- Shaft of a flameproof servo motor, 9,000 rpm. Stations in mm from the mounting face, plus toward the driven machine.
- 0 to 20: clamp coupling, 9 k6, with an M3 thread in the end.
- 0 to −4: lip seal for a 10 shaft.
- −10.5 to −18.5: bearing, bore 12.
- −19.3 to −33: flame bore 15.2; at least 12.5 of path.
- −43.5 to −111.5: rotor core and balance rings, bore 13, pressed on.
- −135.6 to −145.6: brake hub, bore 12, pressed on, with a key 4 x 4 x 14.
- −164.3 to −172.3: bearing, bore 10, which locates the shaft.
- −187.5 to −197.5: encoder hub, bore 8, held by an M3 screw in the shaft's end.
- Loads: 150 N across at +10; 4 Nm peak.
- 800 a year.

Everything is threaded on from one end or the other, so the diameters must fall both ways from the thickest part. That is the 15 mm journal in the flame bore. It gives 13.7 mm of path, and its rear shoulder stops the rotor.

I turn it from quenched and tempered 42CrMo4, harden the seal track and grind all seats between centres. The tapped centre holes at both ends serve for that too.

The side load bends it most at the end of the 10 mm seal track: 150 N × 15.5 mm over 98 mm³ is 24 MPa. Peak torque gives 28 MPa in the 9 mm end. Both are low for this steel.

Behind the rotor the shaft drops to 12.8 mm, then to the brake's seat of 12.02 mm. Behind that seat lies an 11.9 mm pilot on which the hub slides and turns freely until it has found its key. Only then does a short cone lead it into the press fit. Circlip grooves hold both bearings.

The part in FreeCAD (millimetres):

```python
"""Shaft.  Both ends have a tapped centre hole."""

import math
import FreeCAD as App
import Part
from FreeCAD import Vector

LEAD = 0.5  # lead-in chamfer of bores, spigots and journals
EDGE = 0.3  # chamfer of small pieces
PITCH = {3: 0.5, 4: 0.7, 5: 0.8, 20: 1.5, 32: 1}
SPIGOT = 17
FLANGE_T = 7
PILOT_H = 2.5
CARRIER_L = 11
FRONT_BEARING, REAR_BEARING, BEARING_W = (12, 28), (10, 26), 8  # 6001 and 6000
SPRING_ROOM = 2
BODY_L = 157
COLLAR_T = 11
POCKET_DEPTH = 14.5
BRAKE_RECESS = 3
BEARING_PROUD = 0.2
STACK_L = 63
STACK_AT = -46
CORE_BORE = 13
CORE_GRIP = 0.03
BALANCE_T = 2.5
END_D, END_L = 9, 20
CENTRE_HOLE, CENTRE_SINK = (9, 12), 4.2  # thread and drill depth; mouth
SEAL_TRACK_D, SEAL_TRACK_L, JOURNAL_D, WAIST_D = 10, 5.5, 15, 12.8
HUB_SEAT_D, ENCODER_SEAT_D, SLIP, HUB_GRIP, BEARING_GRIP = 12, 8, 0.02, 0.02, 0.01
FRONT_CLIP_D, REAR_CLIP_D, CLIP_GROOVE_W, CLIP_T, CLIP_LAND = 11.5, 9.6, 1.1, 1, 1.5  # grooves to DIN 471, 12 and 10
HUB_PILOT_D, HUB_CONE = 11.9, 1  # the brake hub slides and turns freely until it is on the key; only then a cone leads it onto its seat
KEY_W, KEY_L, KEY_DEPTH, KEY_LAND = 4, 14, 2.5, 1  # DIN 6885 A 4 x 4 x 14
BRAKE_L = 18
BRAKE_GAP = 0.2
HUB_L = 10
SHIM_T = 0.5
ENCODER_GAP = 10
ENCODER_SEAT_L = 10
HOUSING_AT = -FLANGE_T
SHIELD_AT = HOUSING_AT - BODY_L
REAR_AT = SHIELD_AT - COLLAR_T
STACK_END = STACK_AT - STACK_L
FRONT_BEARING_AT = PILOT_H - CARRIER_L - SPRING_ROOM
RECESS_AT = SHIELD_AT + SPIGOT - POCKET_DEPTH - BRAKE_RECESS
REAR_BEARING_AT = RECESS_AT + BEARING_PROUD
REAR_BEARING_END = REAR_BEARING_AT - BEARING_W
BRAKE_AT = REAR_BEARING_AT + SHIM_T
ARMATURE_AT = BRAKE_AT + BRAKE_L + BRAKE_GAP
ARM_AT = REAR_AT - SPIGOT + POCKET_DEPTH
ENCODER_AT = ARM_AT - ENCODER_GAP
SHAFT_END = ENCODER_AT - ENCODER_SEAT_L
KEY_AT = ARMATURE_AT + HUB_L - KEY_LAND - KEY_L / 2
CLIP_GROOVES = ((FRONT_CLIP_D, FRONT_BEARING_AT + CLIP_T - CLIP_GROOVE_W), (REAR_CLIP_D, REAR_BEARING_END - CLIP_T))  # diameter and rear flank


def revolved(points):
    """The closed section through points (diameter, z), revolved about Z."""
    corners = [Vector(d / 2, 0, z) for d, z in points]
    face = Part.Face(Part.makePolygon(corners + corners[:1]))
    return face.revolve(Vector(0, 0, 0), Vector(0, 0, 1), 360)


def stepped(steps, start, lead=LEAD):
    """Points (diameter, z) of steps (diameter, far end), each with a lead-in where it begins; the steps grow or shrink all the way."""
    points, grows = [], 1 if len(steps) < 2 or steps[1][0] > steps[0][0] else -1
    for k, (d, end) in enumerate(steps):
        size = lead if k == 0 else min(lead, abs(d - steps[k - 1][0]) / 4)
        points += [(d - 2 * size * grows, start), (d, start + math.copysign(size, end - start)), (d, end)]
        start = end
    return points


def solid_of(points):
    """The solid between a line of points (diameter, z) and the axis."""
    return revolved([(0, points[0][1]), *points, (0, points[-1][1])])


def band(inner, outer, z0, z1):
    return revolved([(inner, z0), (outer, z0), (outer, z1), (inner, z1)])


def blind_tap(size, thread, drilled, point=118):
    """A tapped blind hole from z = 0 downward: thread at the major diameter, then the tap drill and its point."""
    core = size - PITCH[size]
    tip = (0, -drilled - core / 2 / math.tan(math.radians(point / 2)))
    return revolved([(0, 0), (size, 0), (size, -thread), (core, -thread), (core, -drilled), tip])


SHAFT_FRONT = stepped([(END_D, 0), (SEAL_TRACK_D, -SEAL_TRACK_L), (FRONT_BEARING[0] + BEARING_GRIP, FRONT_BEARING_AT - BEARING_W),
                       (JOURNAL_D, STACK_AT + BALANCE_T)], END_L)
SHAFT_REAR = [*stepped([(ENCODER_SEAT_D - SLIP, REAR_BEARING_END - CLIP_T - CLIP_LAND), (REAR_BEARING[0] + BEARING_GRIP, REAR_BEARING_AT),
                        (HUB_PILOT_D, ARMATURE_AT)], SHAFT_END, EDGE),
              (HUB_SEAT_D + HUB_GRIP, ARMATURE_AT + HUB_CONE), (HUB_SEAT_D + HUB_GRIP, ARMATURE_AT + HUB_L),
              (WAIST_D, ARMATURE_AT + HUB_L), (WAIST_D, STACK_END - BALANCE_T - 2),
              (CORE_BORE + CORE_GRIP, STACK_END - BALANCE_T - 0.5), (CORE_BORE + CORE_GRIP, STACK_AT + BALANCE_T)]

part = solid_of([*SHAFT_FRONT, *reversed(SHAFT_REAR)])
for d, flank in CLIP_GROOVES:
    part = part.cut(band(d, JOURNAL_D, flank, flank + CLIP_GROOVE_W))

sink_depth = CENTRE_SINK / 2 / math.tan(math.radians(30))
for z, turn in ((END_L, 0), (SHAFT_END, 180)):
    end = App.Placement(Vector(0, 0, z), App.Rotation(Vector(1, 0, 0), turn)).toMatrix()
    tap = blind_tap(3, *CENTRE_HOLE)
    sink = Part.makeCone(0, CENTRE_SINK / 2, sink_depth, Vector(0, 0, -sink_depth))
    part = part.cut(tap.transformed(end)).cut(sink.transformed(end))

key_r = KEY_W / 2
key_y = HUB_SEAT_D / 2 - KEY_DEPTH
low, high = KEY_AT - KEY_L / 2 + key_r, KEY_AT + KEY_L / 2 - key_r  # centres of the round ends
a, b = Vector(key_r, key_y, low), Vector(key_r, key_y, high)
c, d = Vector(-key_r, key_y, high), Vector(-key_r, key_y, low)
slot = Part.Wire([
    Part.LineSegment(a, b).toShape(),
    Part.Arc(b, Vector(0, key_y, high + key_r), c).toShape(),
    Part.LineSegment(c, d).toShape(),
    Part.Arc(d, Vector(0, key_y, low - key_r), a).toShape(),
])
part = part.cut(Part.Face(slot).extrude(Vector(0, KEY_W, 0)))

result = part
Part.show(result)
```
